- The cylinder in which a piston moves sauce or syrup. It stands upright, open at the bottom.
- Datum: the seat of its foot ring, on a cabinet's top.
- Foot ring: 63.6 mm bore, 8 mm high, above the datum, welded to the barrel.
- Below the datum: a 1.2 mm sheet with a 64 mm hole, then a 10 mm plate with a 63 mm bore, which must centre the barrel.
- Head: welded to the upper end, 58 mm inside and 63.5 mm outside.
- Piston: two O-rings, 59 mm across when free, that need a 58 mm bore. Ring centres travel between 10.6 and 328.6 mm above the datum; the crown rises to 336.6 mm.
- The barrel is lifted off and put back over the piston at every wash.
- Pressure: 7.1 bar.
- Acidic, salty food.
- 200 a year.

Food with salt and acid calls for 316L, and a seamless tube has no seam under the O-rings. At 63.5 mm outside and 58 mm inside, the wall is 2.75 mm. Hoop stress at 7.1 bar is 0.71 × 58 / 5.5 = 7.5 N/mm².

The tube is 348 mm long. It ends 4.4 mm above the crown's highest point, so little product is left there, while the upper ring stays 12 mm from the head's weld.

The lowest 7 mm form the spigot, 62.9 mm across, which enters the plate's bore with 0.1 mm of play. Its last millimetre runs out to the full diameter inside the sheet's wider hole.

Washing means that the rings enter from below each time. A 15° lead-in, 4 mm deep, opens the mouth to 60.1 mm, wider than the free rings, so they aren't nipped. Welding draws the tube, so the bore is honed and the spigot ground afterwards.

The model, in CadQuery:

```python
"""Barrel. Its lower end is at z = 0; the datum, the foot ring's seat, is at z = 7."""

from math import radians, tan
import cadquery as cq

BARREL_D, BARREL_L = 63.5, 348
BORE, BARREL_SPIGOT, BARREL_SPIGOT_L, BARREL_SPIGOT_PLAY, BARREL_RUN_OUT = 58, 63, 7, 0.1, 1

lead_in, spigot = 4, BARREL_SPIGOT - BARREL_SPIGOT_PLAY
mouth = BORE + 2 * lead_in * tan(radians(15))  # for the O-rings
barrel = (
    cq.Workplane("XZ")
    .polyline([(mouth / 2, 0), (spigot / 2, 0), (spigot / 2, BARREL_SPIGOT_L - BARREL_RUN_OUT), (BARREL_D / 2, BARREL_SPIGOT_L),
               (BARREL_D / 2, BARREL_L), (BORE / 2, BARREL_L), (BORE / 2, lead_in)])
    .close()
    .revolve(360, (0, 0, 0), (0, 1, 0))
    .faces("<Z")
    .edges(cq.selectors.RadiusNthSelector(-1))
    .chamfer(0.5)
)

result = barrel
```
